We need a wall round the power board in a cleaning drone's hub, to keep wash spray off it. Datum: the hub's centre, midway between two flat plates at z = ±20 mm. Six square tubes point at the centre from 0, 60 ... 300 degrees and end 100 mm from it. The board is 144 mm across. Hexagon pillars, 5.5 mm across flats, stand 84 mm out at 30, 90 ... 330 degrees. A 3 mm foam strip goes on top of the wall and wants 0.8 mm of squeeze.

From each tube come two 4 mm leads and a thin one, in a round bung at z = 0, 3 mm thick and made for a 22 mm hole. At 270 degrees two pairs of 6.3 mm leads, 12 mm either side of centre, pass a bung at z = -2, made for an opening of 46 x 18 mm with 4 mm corners. A tug on any lead must not reach the board; the thick leads run at z = -4.5, the 4 mm ones at -5.6. 40 a year.

The bungs want flat faces square to their leads, so I make the wall twelve-sided, 99.5 mm out to its faces. That leaves 0.5 mm to the tubes' ends. It is 3 mm thick, like the bungs, and 37.8 mm high, which leaves the foam 2.2 mm.

Six 22 mm holes and one 46 x 18 mm window take the bungs. Behind each hole, and behind each pair of thick leads, stands a lug 12 mm wide with its top at z = -7.6, so the leads lie on it and a cable tie holds them. A small lip at its inner end stops the tie from slipping off. The two lugs at 270 degrees leave 12 mm between them for the pillar.

With seven openings through the side of a closed ring, a mould would need seven slides, and 40 a year does not pay for it. I print it in PA12 powder, which needs no supports, and bond it to the lower plate with silicone, which gives as the nylon grows with heat.

The part in CadQuery (millimetres):

```python
"""Hub wall. Bonded to the bottom plate between the root tubes' ends, by an elastic 3 mm fillet of neutral silicone round its inside.
Each lead passes a bung, and is tied to a lug behind it."""

import math
import cadquery as cq

ARM_ANGLES = [60 * k for k in range(6)]
ROOT_W = 40
ROOT_IN = 100
WALL_R, WALL_T, WALL_SIDES = ROOT_IN - 0.5, 3, 12  # the wall between the plates that keeps the spray off the electrics
WALL_SEAL_T, WALL_SEAL_SQUEEZE = 3, 0.8
WALL_H = ROOT_W - WALL_SEAL_T + WALL_SEAL_SQUEEZE
LUG_IN = 82
LUG_OUT = 93
LUG_W = 12
LUG_T = 3
LUG_TOP = -7.6
PACK_WINDOW = (46, 18)
PACK_WINDOW_Z = -2
PACK_PAIR_X = 12
PASSAGE_D = 22


def polar(r, angle):
    """A point r out along that direction."""
    return r * math.cos(math.radians(angle)), r * math.sin(math.radians(angle))


LUGS = [(a, 0) for a in ARM_ANGLES] + [(270, s * PACK_PAIR_X) for s in (-1, 1)]  # direction of the wall's face, and place along it


def wall_outline(r):
    """The corners of the wall's polygon, whose flats lie r out."""
    half = 180 / WALL_SIDES
    return [polar(r / math.cos(math.radians(half)), (2 * k + 1) * half) for k in range(WALL_SIDES)]


floor, under = -ROOT_W / 2, LUG_TOP - LUG_T

wall = (
    cq.Workplane("XY", origin=(0, 0, floor))
    .polyline(wall_outline(WALL_R)).close()
    .polyline(wall_outline(WALL_R - WALL_T)).close()
    .extrude(WALL_H)
)

for angle, side in LUGS:
    lug = (
        cq.Workplane("XZ", origin=(0, side, 0))
        .polyline([(LUG_OUT - 4, floor), (WALL_R - 1, floor), (WALL_R - 1, floor + 5), (LUG_OUT, floor + 5), (LUG_OUT, LUG_TOP),
                   (LUG_IN, LUG_TOP), (LUG_IN, under - 1.5), (LUG_IN + 1.5, under - 1.5), (LUG_IN + 1.5, under), (LUG_OUT - 4, under)])
        .close()
        .extrude(LUG_W / 2, both=True)
    )
    wall = wall.union(lug.rotate((0, 0, 0), (0, 0, 1), angle))

passage = cq.Workplane("YZ", origin=(WALL_R - WALL_T, 0, 0)).circle(PASSAGE_D / 2).extrude(WALL_T)
for angle in ARM_ANGLES:
    wall = wall.cut(passage.rotate((0, 0, 0), (0, 0, 1), angle))

window = (
    cq.Workplane("XZ", origin=(0, WALL_T - WALL_R, PACK_WINDOW_Z))
    .rect(*PACK_WINDOW)
    .extrude(WALL_T)
    .edges("|Y")
    .fillet(4)
)

result = wall.cut(window)
```
